- Joins one gearmotor of a toy-sized robot car to the car's floor plate.
- Floor plate: 4 mm thick, with two 3.4 mm holes 8 mm apart along the car, reached from below. Datum: the plate's top, midway between these holes.
- Gearbox: 18.8 mm thick, with a flat upright inner face 2.5 mm outboard of the datum and two 3.1 mm through holes, one above the other, 17.5 mm apart. The holes run across the car, straight above the datum. The axle's height, 12.25 mm above the plate, is midway between them. The outboard ends of these holes stay reachable.
- Worst load: 25 N upward at the wheel, 36 mm outboard of the gearbox's inner face and 20.5 mm along the car from the datum.
- Customers assemble it with hand tools and may take it apart again.
- 160,000 a year, used indoors.

Two screw directions cross in this part, and a plain block takes both. I saw it from 14 x 5 aluminium 6061-T6 flat bar, 23.8 long, then drill and tap it in two set-ups and tumble off the burrs.

The gearbox holes lie at 3.5 and 21 above the foot, drilled 3.2. M3 screws go through gearbox and block into nuts. The lower nut's corner reaches 3.2 below its centre and so clears the plate by 0.3. The top at 23.8 just backs the upper nut's flats.

Two M3 threads, 9 deep, rise from the foot. An M3 x 10 through the plate enters 6. In the 5 mm thickness they leave 1 mm of wall on each side, and 0.9 to the cross hole between them.

The wheel's load gives 25 x 38.5 = 960 N mm across the car and 25 x 20.5 = 510 N mm along it. At the lower cross hole about 42 and 128 mm³ of section are left, so the stress is 23 + 4 = 27 MPa, far below this alloy's yield.

The model, in FreeCAD:

```python
"""Motor block."""

import FreeCAD as App
import Part
from FreeCAD import Vector

BLOCK_L, BLOCK_T, BLOCK_H = 14, 5, 23.8
BLOCK_AXLE = 12.25  # above its foot: the lower nut clears the floor plate by 0.3 with a corner down
BLOCK_PITCH = 8
BLOCK_HOLE = 3.2
BLOCK_TAP_DRILL, BLOCK_THREAD, BLOCK_DRILLED = 2.5, 9, 12  # diameter, then the depths of thread and drilling
MOUNT_PITCH = 17.5

block = Part.makeBox(BLOCK_T, BLOCK_L, BLOCK_H, Vector(-BLOCK_T / 2, -BLOCK_L / 2, 0))

for y in (-BLOCK_PITCH / 2, BLOCK_PITCH / 2):
    block = block.cut(Part.makeCylinder(BLOCK_TAP_DRILL / 2, BLOCK_DRILLED, Vector(0, y, 0)))
    block = block.cut(Part.makeCylinder(1.5, BLOCK_THREAD, Vector(0, y, 0)))  # M3

for z in (BLOCK_AXLE - MOUNT_PITCH / 2, BLOCK_AXLE + MOUNT_PITCH / 2):
    # TT gearbox mount
    block = block.cut(
        Part.makeCylinder(BLOCK_HOLE / 2, BLOCK_T + 2, Vector(-BLOCK_T / 2 - 1, 0, z), Vector(1, 0, 0))
    )

result = block.removeSplitter()
Part.show(result)
```
